Design the driven half of a sliding coupling. It turns the upper feed roller of a wire stripping machine. Lengths count from the rear face of the roller shaft's last bearing.

- Shaft: 9.98 mm diameter, ending at 7.7 mm. A flat, 4.5 mm from the axis, runs from 2 mm to that end.
- Bearing: the inner ring is 12.9 mm across and turns with the shaft. The outer ring, with a 21 mm flange, stands still and is flush with it.
- Driving disc: 28 mm across, with its face at 8.2 mm. A slot 6 mm wide and 3.5 mm deep crosses that face, and the disc slides along it.
- Need: 1,000 a year.
- Load: 0.48 N·m in both directions, at up to 600 rpm.
- Room: 15 mm around the axis.
- Surroundings: a dry workshop, with wire dust.

This hub has to hold the shaft, drive the disc and keep off the bearing's fixed ring. A boss 12.5 mm across and 1 mm high does the last: it touches only the inner ring, and the 24 mm body stands 1 mm clear of the flange.

The body ends at 8 mm, 0.2 mm from the disc. From there a tongue 5.95 mm wide rises 3.5 mm into the slot, with 0.05 mm of side play and 0.2 mm left at the floor. The 10 mm bore goes straight through and splits the tongue into two lugs. They work at about 8 mm radius, so each carries only 480 / 16 = 30 N.

An M4 set screw at 4.5 mm lands on the shaft's flat, so the hub can't creep round when the feed reverses. Free-cutting steel is enough for these loads. The outside and the reamed bore come from one chucking and so run true; the tongue is milled afterwards.

The model, in FreeCAD:

```python
"""Coupling hub. The driven half; its boss bears on the inner ring of the roller shaft's last bearing"""

import FreeCAD as App
import Part
from FreeCAD import Vector

RUN = 0.05
LEAD_IN = 0.3
CHAMFER = 0.5
SHAFT_D = 10
SHAFT_COLLAR_D = 12.5
COUPLING_D = 24
COUPLING_HUB_L = 8
COUPLING_BOSS_L = 1
COUPLING_SCREW_Z = 4.5
DOG_W = 6
DOG_H = 3.5


def mill_dog(shape, z):
    """Cuts the end of a coupling half down to this face, all but a tongue along x."""
    half = (DOG_W - RUN) / 2
    for y in (-COUPLING_D, half):
        waste = Part.makeBox(2 * COUPLING_D, COUPLING_D - half, DOG_H, Vector(-COUPLING_D, y, z))
        shape = shape.cut(waste)
    return shape


length = COUPLING_HUB_L + DOG_H
hub = Part.makeCylinder(COUPLING_D / 2, length - COUPLING_BOSS_L, Vector(0, 0, COUPLING_BOSS_L))
hub = hub.makeChamfer(CHAMFER, [e for e in hub.Edges if isinstance(e.Curve, Part.Circle)])
boss = Part.makeCylinder(SHAFT_COLLAR_D / 2, COUPLING_BOSS_L)
part = hub.fuse(boss).removeSplitter()
part = mill_dog(part, COUPLING_HUB_L)

bore = Part.makeCylinder(SHAFT_D / 2, length + 2, Vector(0, 0, -1))
part = part.cut(bore)
lead_in = Part.makeCone(SHAFT_D / 2 + LEAD_IN, SHAFT_D / 2 - LEAD_IN, 2 * LEAD_IN)
part = part.cut(lead_in)
screw_hole = Part.makeCylinder(4 / 2, COUPLING_D, Vector(0, 0, COUPLING_SCREW_Z), Vector(1, 0, 0))
part = part.cut(screw_hole)

result = part
Part.show(result)
```
